- Presses an aluminium cap, 28 to 31.5 mm across, onto a bottle and stands still on it while the capping head turns above.
- Load: 1,500 N upward from the cap.
- Datum: seat of the lower thrust washer, heights upward. The washer has a 26 mm outside and a 13 mm bore, and must be free to centre itself.
- A radial ball bearing, 27 mm outside, sits from 10.5 to 14.5 mm and guides the block.
- A retaining nut, M30 × 1, seats at 14.8 mm and ends at 21 mm. Its lowest 2 mm is a plain nose, 28.5 mm across.
- A 6 mm feeler passes through on the axis and must move freely.
- Closing arms come in to a 38.8 mm circle. Rollers pass beneath, so stay within 3.5 mm below the datum.
- Wet, food plant. Yearly need: 300.

The block does not slide on the cap, so its face needs no hardening. 303 turned from bar is enough, and one chucking from the top keeps the bearing seat and the washer's floor true to each other.

A 35.5 mm outside covers the 31.5 mm cap with 2 mm to spare all round and stays inside the arms' 38.8 mm circle. The floor is 3 mm thick. Even if the cap presses wholly outside the thrust washer, the floor's shear is only 1,500 / (π × 26.2 × 3) = 6 MPa.

The washer's recess is 26.2 mm, 0.2 mm over size, so that only the radial bearing in its 27 H7 bore centres the block. Above that bore a shoulder takes the nut, then comes the M30 × 1 thread. The feeler gets a 6.4 mm hole. The bottom face is flat, to press a top-sealing liner evenly.

CAD program (CadQuery, mm):

```python
"""Pressure block. Its flat face seats a top-sealing liner; the neck centres the cap, and the machine's guide the neck.

The solid stands on that face at z = 0, so the brief's datum, the washer's seat, is at z = 3.
Constants ending in _Z are heights in the whole capping head, where the face is at 13.
"""

import cadquery as cq

EDGE, FINE_EDGE = 0.5, 0.3
BLOCK_Z = 13
BLOCK_D = 35.5
BLOCK_H, BLOCK_FLOOR, BLOCK_HOLE, BLOCK_SEAT_D, BLOCK_SEAT_L, BLOCK_FLOAT = 24, 3, 6.4, 26.2, 2.5, 0.3
THRUST_BEARING = dict(bore=12, wide_bore=13, outer=26, height=9)  # 51101, stainless, in food-grade grease
BEARING_D = 27
BEARING_W = 4
RING_THREAD = 30
RING_PITCH = 1
RING_TAPPED = 5.2
STEM_COLLAR_L = 1.5
STEM_COLLAR_Z = BLOCK_Z + BLOCK_FLOOR + THRUST_BEARING["height"]
BEARING_Z = STEM_COLLAR_Z + STEM_COLLAR_L
RING_Z = BEARING_Z + BEARING_W + BLOCK_FLOAT


def half_section(*corners):
    """The sketch of a turned piece, from corners given as (diameter, z)."""
    return cq.Workplane("XZ").polyline([(d / 2, z) for d, z in corners]).close()


def rims(piece, *circles):
    """The round edges about the z axis at each (diameter, z)."""
    return piece.edges("%CIRCLE").filter(
        lambda e: any(abs(e.radius() - d / 2) < 1e-3 and (e.Center() - cq.Vector(0, 0, z)).Length < 1e-3
                      for d, z in circles))


thread_from, core, runout, seat = RING_Z - BLOCK_Z, RING_THREAD - RING_PITCH, BLOCK_H - RING_TAPPED, BLOCK_FLOOR + BLOCK_SEAT_L
block = half_section(
    (BLOCK_HOLE, 0), (BLOCK_D, 0), (BLOCK_D, BLOCK_H), (RING_THREAD, BLOCK_H), (RING_THREAD, runout), (core, runout), (core, thread_from),
    (BEARING_D, thread_from), (BEARING_D, seat), (BLOCK_SEAT_D, seat - EDGE), (BLOCK_SEAT_D, BLOCK_FLOOR), (BLOCK_HOLE, BLOCK_FLOOR),
).revolve(360, (0, 0, 0), (0, 1, 0))
block = rims(block, (BLOCK_HOLE, 0), (BLOCK_D, 0), (BLOCK_D, BLOCK_H), (BEARING_D, thread_from)).chamfer(FINE_EDGE)

result = block
```
